Top cover of a pool robot between handle and lid; the supply cable leaves through it. Datum: floor z = 0, front axle over y = 0, tail toward +y.

- Screws, 3.5 mm: seats at (±103, -6.5), z = 190, and (±108, 67), z = 215.
- Rear edge: along the lid, an arc from y = 80 in the middle to y = 96 at x = ±125.
- Cable: its rubber boot is 25 mm across, upright at y = 48, with a 30 mm flange below the cover. The lead arrives finished, with boot and plug on it. A clamp underneath takes its pull.
- A small separate cover may close what the lead needs for entry.
- Two foam floats, 42 x 56 x 26 mm, hang below at (±78, 46), tops at z = 212, each with two 2.8 mm holes 24 mm apart.
- Comes off for service. 30,000 a year.

A finished lead can't be threaded through a hole, so a 52 mm wide notch runs from the boot's middle to the rear edge. The lead is laid in from behind. The deck keeps the front half of the boot's hole, and ledges beside the notch carry the small cover that closes it. A raised flat, 56 mm square and 2.5 mm thick, gives the boot's flange a level face to bear against from below.

With the cable's pull taken elsewhere, 2.2 mm of ASA is enough. The four screws sit in wells below the surface, and two notches at the rear edge let a blade lift the deck.

The floats are pushed onto 3 mm pegs, a tight fit in their holes. Ribs at the pegs end at z = 212, so under water the floats press up against them and can't work loose.

Pegs, wells and notch all run vertically, so the mould needs no slides.

CAD program (build123d, mm):

```python
"""Deck."""

import functools
import math
from build123d import *

WALL = 2.5  # chassis, housings
SKIN = 2.2  # shells and covers
RIB = 1.6
DRAFT = 1
SIDES = (1, -1)
UP = (0, 0, 1)
CLEAR = 3.8
WELL = 8
GRIP = [(0, -44), (56, -42), (98, -31), (119, -7), (124, 30), (124, 70), (124, 110), (120, 150), (100, 180), (70, 190), (35, 192), (0, 192)]  # the handle's opening
CHIN_LEVEL = (174.5, -0.4)
RIM_X = 125
DECK_X = (0, 45, 90, 135)
DECK = [[(-28, 172), (-17, 198), (-2, 220), (21, 236), (60, 243), (105, 248.5)], [(-27, 172), (-16, 197), (-1, 219), (22, 235), (60, 242), (105, 247.5)],
        [(-25, 172), (-14, 195), (1, 215), (23, 229.5), (60, 237), (105, 243)], [(-14, 168), (-5, 188), (8, 206), (29, 219), (62, 227), (105, 231.5)]]
DECK_EDGE = (80, 96)  # y of its rear edge, in the middle and at the rims
DECK_NOSE = -22.4  # a land for the gate, at the foot of its nose
DECK_SCREWS = [(103, -6.5, 190), (108, 67, 215)]  # and the height of each seat
PAD = (56, 56)
PAD_Y = 56
PAD_Z = 242.5
CABLE_Y = 48
BOOT_D = 25
HATCH_X, HATCH_R = 26, 5  # the cover behind the boot
HATCH_LEDGE = (227, 230)
HATCH_FEET = (56, 75)
FLOAT_AT = (78, 46)
FLOAT_Z = 212
FLOAT_PEGS = (66, 90)


def peg(at, d, length, way=UP, draft=DRAFT):
    """A boss, pin or hole of diameter d at its root; it narrows by the draft (or widens, if that is negative)."""
    plane = Plane(at, z_dir=way)
    if not draft:
        return Solid.make_cylinder(d / 2, length, plane)
    return Solid.make_cone(d / 2, d / 2 - length * math.tan(math.radians(draft)), length, plane)


def block(xs, ys, zs):
    low, high = zip(*map(sorted, (xs, ys, zs)))
    return Solid.make_box(*(b - a for a, b in zip(low, high)), Plane(low))


def outline(points, radius=0.0):
    with BuildSketch() as sketch:
        Polygon(*points, align=None)
        if radius:
            fillet(sketch.vertices(), radius)
    return sketch.sketch


def panel(width, height, radius=0.0, at=(0, 0)):
    return outline([(at[0] + i * width / 2, at[1] + j * height / 2) for i, j in ((-1, -1), (1, -1), (1, 1), (-1, 1))], radius)


def prism(sketch, length, plane=Plane.XY, draft=0.0):
    """The sketch drawn along the plane's z (against it, if length is negative), narrowing by the draft."""
    with BuildPart() as part:
        extrude(plane * sketch, amount=length, taper=draft)
    return part.part


def taper(low, high):
    """A straight loft between two polygons in space: ribs, lugs and drafted walls."""
    return Solid.make_loft([Wire.make_polygon(low), Wire.make_polygon(high)], ruled=True)


def rib(a, b, z0, z1, thick=RIB, draft=0.6):
    """An upright rib from a to b, rooted at z0 and thinner at z1."""
    a, b = Vector(a), Vector(b)
    along = (b - a).normalized()
    across = along.cross(Vector(UP))
    lean = abs(z1 - z0) * math.tan(math.radians(draft))
    return taper(*([(a + along * i if end else b - along * i) + across * (side * (thick / 2 - i)) + Vector(0, 0, z) for end, side in ((1, 1), (1, -1), (0, -1), (0, 1))]
                   for z, i in ((z0, 0), (z1, lean))))


def mirrored(spots):
    return [(side * x, *rest) for x, *rest in spots for side in SIDES]


def height(level, y):
    return level[0] + level[1] * y


def level_plane(level, lift=0.0):
    return Plane((0, 0, level[0] + lift), (1, 0, 0), (0, -level[1], 1))


def inset(plan, by):
    """The plan moved inward, by one size or by one for each point."""
    around = [Vector(-plan[1][0], plan[1][1]), *map(Vector, plan), Vector(-plan[-2][0], plan[-2][1])]
    depths = by if isinstance(by, list) else [by] * len(plan)
    moved = [p - (b - a).normalized().cross(Vector(UP)) * d for a, p, b, d in zip(around, around[1:], around[2:], depths)]
    return [(p.X, p.Y) for p in moved]


def ring(plan, level, by=0.0, lift=0.0):
    half = [(x, y, height(level, y) + lift) for x, y in inset(plan, by)]
    left = Edge.make_spline(half, [(half[1][0], 0, 0), (-half[-2][0], 0, 0)], parameters=list(range(len(half))), scale=False)
    return Wire([left, left.mirror(Plane.YZ)])


@functools.cache
def grip(by=0.0):
    """The handle's opening, which narrows downward; by makes it wider."""
    closer = [(0.98 * x, 0.955 * y + 2.7) for x, y in GRIP]
    return Solid.make_loft([ring(closer, (150, 0), -by), ring(GRIP, (250, 0), -by - 0.4)], ruled=True)


@functools.cache
def dome(by=0.0):
    """All that lies under the deck."""
    sections = []
    for x, row in [(-x, row) for x, row in zip(DECK_X[:0:-1], DECK[:0:-1])] + list(zip(DECK_X, DECK)):
        spots = [Vector(p) for p in row]
        ways = [(b - a).normalized() for a, b in zip(spots[:1] + spots, spots[1:] + spots[-1:])]
        points = [(x, q.X, q.Y) for q in (p + w.cross(Vector(UP)) * by for p, w in zip(spots, ways))]
        corners = [points[-1], (x, points[-1][1], 140), (x, points[0][1], 140), points[0]]
        sections.append(Wire([Edge.make_spline(points, parameters=[0, 3, 6, 9, 13, 18]), *Wire.make_polygon(corners, close=False).edges()]))
    return Solid.make_loft(sections)


def cup(x, y, floor, mouth, by=0.0):
    """The well that leads a screw to its seat at the floor, or (by) the wall round it."""
    way = 1 if mouth > floor else -1
    return peg((x, y, floor - way * by), WELL + 2 * min(by, 2), abs(mouth - floor) + by, (0, 0, way), -DRAFT)


def deck_plan():
    middle, edge = DECK_EDGE
    with BuildSketch() as plan:
        with BuildLine():
            ThreePointArc((-RIM_X, edge), (0, middle), (RIM_X, edge))
            Polyline((RIM_X, edge), (RIM_X, DECK_NOSE), (-RIM_X, DECK_NOSE), (-RIM_X, edge))
        make_face()
    return prism(plan.sketch, 120, Plane.XY.offset(150))


def pad(by=0.0):
    """The flat on the deck round the boot."""
    with BuildPart() as flat:
        add(prism(panel(PAD[0] - 2 * by, PAD[1] - 2 * by, 12 - by, (0, PAD_Y)), -16, Plane.XY.offset(PAD_Z - by), -30))
        if not by:
            fillet(flat.faces().sort_by(Axis.Z)[-1].edges(), 3)
    return flat.part


def hatch(by=0.0, draft=DRAFT, foot=HATCH_LEDGE[1]):
    """The notch that runs from the boot's middle to the deck's rear edge, through which the finished lead is laid in."""
    return prism(panel(2 * (HATCH_X + by), 60 + 2 * by, HATCH_R + by, (0, CABLE_Y + 30)), PAD_Z + 8 - foot, Plane.XY.offset(foot), draft)


def boot_hole():
    return peg((0, CABLE_Y, PAD_Z - WALL - 1), BOOT_D + 0.2, 6, UP, 0)


(low, top), (first, last) = HATCH_LEDGE, HATCH_FEET
with BuildPart() as room:
    add([dome(SKIN), pad(WALL)])
    add([cup(x, y, z + SKIN, 250, SKIN) for x, y, z in mirrored(DECK_SCREWS)], mode=Mode.SUBTRACT)
    add([rib((x, first - 2), (x, last + 2), 246, low, 2.6) for x in (-HATCH_X - 0.9, HATCH_X + 0.9)], mode=Mode.SUBTRACT)
    for x, y in mirrored([(x, FLOAT_AT[1]) for x in FLOAT_PEGS]):  # pegs for the floats
        add([peg((x, y, FLOAT_Z - 20), 3, 52, UP, -0.6), rib((x, y - 8), (x, y + 8), 246, FLOAT_Z, 2)], mode=Mode.SUBTRACT)
with BuildPart() as deck:
    add([dome(), pad()])
    add(room.part, mode=Mode.SUBTRACT)
    add(deck_plan(), mode=Mode.INTERSECT)
    add(grip(-0.4), mode=Mode.INTERSECT)
    split(bisect_by=level_plane(CHIN_LEVEL, 0.1), keep=Keep.TOP)
    for x, y, z in mirrored(DECK_SCREWS):
        add([cup(x, y, z + SKIN, 250), peg((x, y, z), CLEAR, SKIN, UP, 0)], mode=Mode.SUBTRACT)
    add([hatch(0, -DRAFT), boot_hole()], mode=Mode.SUBTRACT)
    add([block((side * (HATCH_X - 2), side * (HATCH_X + 1.4)), (first - 1.7, last + 1.7), (low, top)) for side in SIDES])  # ledges for the cover
    add([prism(panel(14, 5, 1, (x, 90)), 20, Plane.XY.offset(230)) for x in (-97, 97)], mode=Mode.SUBTRACT)  # pry notches

result = deck.part
```
